Design the cover over a motor's cooling fan. It also guides the air: in at the rear, then forward along the frame.

Zero is the frame's rear face, positive to the rear. The end shield offers three ears, 152.8 mm across, with M4 threads pointing inward at station 13, 120 degrees apart. Between the ears its rim has a radius of 65.5, and the air leaves through the gap there, starting at station 0. The fan is 134 mm across, from 34 to 73, and the shaft ends at 59.

You have 130 mm of length and a radius of 100. No opening may admit a 12 mm finger. The cover gets knocked in handling and hosed in use.

The run is 30,000 a year.

Knocks and price point to sheet steel, so the cowl is 1 mm DC01, deep-drawn from a round blank in two draws, trimmed, pierced and painted. Outside radii of 6 and 7 mm let the sheet flow without tearing.

It is 155 mm outside, so its 153 mm bore slips over the ears with 0.1 mm all round. That leaves 9.5 mm to the fan and an 11 mm air gap at the shield's rim, which a 12 mm finger can't enter. The rear narrows in a cone to 118 mm and ends at 101, well inside the room given.

The grille has 69 square holes of 8 mm, about 44 cm² in all. The ring gap in front is 49 cm² before the ears take their share, so neither end chokes the other. The holes are pierced after drawing, so that they keep their shape. Three 4.5 mm holes take the screws.

The part in CadQuery (millimetres):

```python
"""Cowl."""

from math import sqrt
import cadquery as cq

FRAME_AT, FRAME_L = 22, 148
REAR_AT = FRAME_AT + FRAME_L
COWL_SCREW_AT = 183
COWL_D, COWL_T, COWL_L, COWL_CONE, COWL_END_D = 155, 1, 101, 25, 118
COWL_TURN = 6  # degrees from each shield bolt to its cowl screw, so that their holes pass each other
GRILLE_HOLE, GRILLE_PITCH, GRILLE_R = 8, 10.5, 50
GRILLE = [(x * GRILLE_PITCH, y * GRILLE_PITCH) for x in range(-5, 6) for y in range(-5, 6) if sqrt(x * x + y * y) * GRILLE_PITCH < GRILLE_R]
CLEAR = {4: 4.5, 5: 5.5, 6: 6.6}


def cowl_form(inset):
    """The solid inside the cowl's outer skin (inset 0) or its inner skin (inset COWL_T)."""
    r, lean = COWL_D / 2 - inset, (COWL_D - COWL_END_D) / 2 / COWL_CONE
    knee, corner = inset * (sqrt(1 + lean**2) - 1) / lean, inset * (sqrt(1 + lean**2) - lean)
    return (
        cq.Workplane("XZ")
        .polyline([(0, 0), (r, 0), (r, COWL_L - COWL_CONE - knee), (COWL_END_D / 2 - corner, COWL_L - inset), (0, COWL_L - inset)])
        .close()
        .revolve(360, (0, 0, 0), (0, 1, 0))
        .edges("%CIRCLE").edges(">>Z[-2]").fillet(7 - inset)
        .edges(">Z").fillet(6 - inset)
    )


cowl = cowl_form(0).cut(cowl_form(COWL_T))

grille_hole = (
    cq.Workplane("XY", origin=(0, 0, COWL_L - 2 * COWL_T))
    .rect(GRILLE_HOLE, GRILLE_HOLE)
    .extrude(3 * COWL_T)
    .edges("|Z").fillet(1)
    .val()
)
cowl = cowl.cut(cq.Workplane("XY").pushPoints(GRILLE).eachpoint(lambda loc: grille_hole.moved(loc)))

screw_hole = (
    cq.Workplane("YZ", origin=(COWL_D / 2 - 2 * COWL_T, 0, COWL_SCREW_AT - REAR_AT))
    .circle(CLEAR[4] / 2)
    .extrude(4 * COWL_T)
)
for k in range(3):
    cowl = cowl.cut(screw_hole.rotate((0, 0, 0), (0, 0, 1), COWL_TURN + 120 * k))

result = cowl
```
